We need the upright that carries a greeter robot's shoulder drive: two a robot, 80 a year. Datum: the shoulder shaft's axis on the plate's outer face.

A shelf lies 91 mm below the axis and a bridge 35 mm above. Each has two 4.5 mm holes, 22 mm fore and aft of the axis and 4 mm in from the outer face.

On the outer face sit a bearing housing, 54 mm across, with four M3 threads on a 23 mm radius, and a servo. The first bearing, 37 mm outside, stands 2 mm proud of the housing. The servo's output is 45 mm below the shaft; its M2.5 threads are 65 and 81 mm below, 13 mm either side. Gears run on the inner face, and the pinion's 22 mm hub passes through to the servo.

Peak servo torque is 13 N m on an 18 mm pinion radius. The arm bends the plate with 8 N m. Width is limited to 80 mm.

One flat plate can set the gear centres, so shaft seat and pinion hole are both cut in it, 45 mm apart. It is 6061-T6, 126 x 68 x 8 mm, laser-cut, with the fits milled.

The bearing's proud 2 mm enters a 37 mm seat, which locates the housing without dowels. Behind it the hole narrows to 34 mm, and that lip holds the outer ring.

At peak the teeth push the pinion with 13 / 0.018 / cos 20° = 770 N. A servo's own output bearing should not take that alone, so the pinion hole is 24 mm and holds a plain bush for the 22 mm hub. The teeth stand beyond the bush, so the servo still has to steady the pinion against tilting.

The arm's 8 N m meets the least metal beside the 34 mm hole, where 34 mm of width remains, and 31 mm in the seat: about 23 MPa. Both ends are tapped M4, 10 mm deep, in the middle of the thickness, to suit the shelf and bridge.

CAD program (FreeCAD, mm):

```python
"""Shoulder plate."""

import math
import FreeCAD as App
import Part
from FreeCAD import Vector

X = Vector(1, 0, 0)
Z = Vector(0, 0, 1)
SIDES = (1, -1)  # left, right


def grid(x, y, at=(0, 0)):
    """The four corners (+-x, +-y) about a point."""
    return [(at[0] + i * x, at[1] + j * y) for j in SIDES for i in SIDES]


def circle_of(r, count, start=0.0):
    return [(r * math.cos(a), r * math.sin(a)) for k in range(count) for a in [math.radians(start + 360 * k / count)]]


PITCH = {2.5: 0.45, 3: 0.5, 4: 0.7, 5: 0.8, 6: 1.0, 8: 1.25}
TAP_DRILL = {2.5: 2.05, 3: 2.5, 4: 3.3, 5: 4.2, 6: 5.0, 8: 6.8}
CLEAR = {2.2: 2.5, 2.5: 2.9, 2.9: 3.3, 3: 3.4, 4: 4.5, 5: 5.5, 6: 6.6, 8: 9.0}
BEARINGS = {"6902": (15, 28, 7, 19.2), "6705": (25, 32, 4, 27.5), "6805": (25, 37, 7, 28.8)}  # bore, outside, width, inner ring
SHOULDER_Z = 1165
SHELF_TOP, PLATE_T = 1074, 8
GEAR_PLATE_W = 68
GEAR_PLATE_SCREWS = (-22, 22)
NECK_PLATE_Z = 1200
MODULE = 1.5
PINION_TEETH = 24
WHEEL_TEETH = 36
GEAR_CENTRES = MODULE * (PINION_TEETH + WHEEL_TEETH) / 2
PINION_HOLE = 24
HOUSING_SCREWS = circle_of(23, 4, 45)
HOUSING_PILOT = 2
GEAR_BEARING = "6805"
LARGE = (16, 44, 34, 38, grid(8, 13, (-28, 0)))


def level(points, z):
    return [(x, y, z) for x, y in points]


def drill(part, starts, way, d, depth):
    for at in starts:
        part = part.cut(Part.makeCylinder(d / 2, depth, Vector(*at), way))
    return part


def tap_blind(part, starts, way, d, depth):
    """A thread, and its core hole three pitches deeper."""
    part = drill(part, starts, way, d, depth)
    return drill(part, starts, way, TAP_DRILL[d], depth + 3 * PITCH[d])


def plate(width, depth, thickness, corner, x):
    """A plate centred on (x, 0), with rounded upright edges."""
    box = Part.makeBox(width, depth, thickness, Vector(x - width / 2, -depth / 2, 0))
    upright_edges = [e for e in box.Edges if e.BoundBox.ZLength > thickness / 2]
    return box.makeFillet(corner, upright_edges)


def servo_seat(servo, turn):
    """Where a servo stands on its gear plate: the plate's housing side is z = 0, the pinion lies toward +x."""
    return App.Placement(Vector(GEAR_CENTRES, 0, -servo[3] / 2), App.Rotation(Z, turn))


SWING_SEAT = servo_seat(LARGE, 180)


def seat_screws(servo, seat):
    return [tuple(seat.multVec(Vector(x, y, 0)))[:2] for x, y in servo[4]]


def gear_plate_holes(part, servo, seat):
    outside = BEARINGS[GEAR_BEARING][1]
    part = drill(part, [(0, 0, 0)], Z, outside - 3, PLATE_T)
    part = drill(part, [(0, 0, 0)], Z, outside, HOUSING_PILOT)  # the first bearing pilots the housing
    part = drill(part, [(GEAR_CENTRES, 0, 0)], Z, PINION_HOLE, PLATE_T)
    part = drill(part, level(HOUSING_SCREWS, 0), Z, CLEAR[3], PLATE_T)
    return drill(part, level(seat_screws(servo, seat), 0), Z, CLEAR[2.5], PLATE_T)


top, bottom = SHOULDER_Z - NECK_PLATE_Z, SHOULDER_Z - SHELF_TOP
upright = plate(bottom - top, GEAR_PLATE_W, PLATE_T, 2, (top + bottom) / 2)
upright = gear_plate_holes(upright, LARGE, SWING_SEAT)
for x, way in ((top, X), (bottom, -X)):
    upright = tap_blind(upright, [(x, y, PLATE_T / 2) for y in GEAR_PLATE_SCREWS], way, 4, 10)

result = upright
Part.show(result)
```
